- Shows the angle of a valve shaft against a fixed scale, by eye, without power.
- It is screwed to the face of an arm that turns with the shaft. Two M3 threads lie 7 to each side of the pointer's centreline, 20 along it from the shaft's axis.
- The shaft's key projects through the plane of the pointer; its corners reach a radius of 9.8.
- The scale's marks begin at radius 50. The scale's face stands 2 mm in front of the arm's face, and the pointer turns in between without rubbing. Scale and carrier stay at least 27 from the shaft's axis. The heads of the pointer's screws are on that side, 3.4 mm proud with their spring washers, and reach a radius of 24, so they pass beneath.
- It swings 46 degrees to each side of upright and comes out through a slot 80 wide in a cover 30 above the axis.
- Indoor air, no load but its own weight. 200 a year.

Only 2 mm separate arm and scale. A flat blade of 1.5 mm sheet leaves a 0.5 mm gap, close enough to read with little parallax. It is laser cut from 5052 aluminium and anodised black to stand out against a bright scale.

The blade is 24 mm wide up to a shoulder 22 from the axis, which leaves 3.3 mm beside each 3.4 mm screw hole. From there it tapers to a point, rounded to 0.5 mm so that it doesn't scratch hands. The tip ends about 48.3 from the axis, just short of the marks, so it never hides them. At full swing it is 35 mm to the side, inside the slot's 40.

A 21 mm hole passes over the key with 0.7 mm to spare, so the pointer can go on and off together with its arm.

The model, in OpenSCAD:

```openscad
// Pointer.

$fn = 96;

CLEAR_3 = 3.4;
SHEET = 1.5;
POINTER_R = 49;
POINTER_W = 24;
POINTER_SHOULDER = 22;
POINTER_TIP = 0.5;
POINTER_HOLE = 21;  // passes over the key
POINTER_SCREWS = [[-7, 20], [7, 20]];
HUB_R = 15;

half = POINTER_W / 2;
tip_angle = atan2(half, POINTER_R - POINTER_SHOULDER);  // half the angle at the tip

module blade() {
    difference() {
        union() {
            // POINTER_R is the sharp tip, before rounding
            hull() {
                translate([-half, 0])
                    square([POINTER_W, POINTER_SHOULDER]);
                translate([0, POINTER_R - POINTER_TIP / sin(tip_angle)])
                    circle(r = POINTER_TIP);
            }
            circle(r = HUB_R);
        }
        circle(d = POINTER_HOLE);
        for (p = POINTER_SCREWS)
            translate(p)
                circle(d = CLEAR_3);
    }
}

linear_extrude(height = SHEET)
    blade();
```
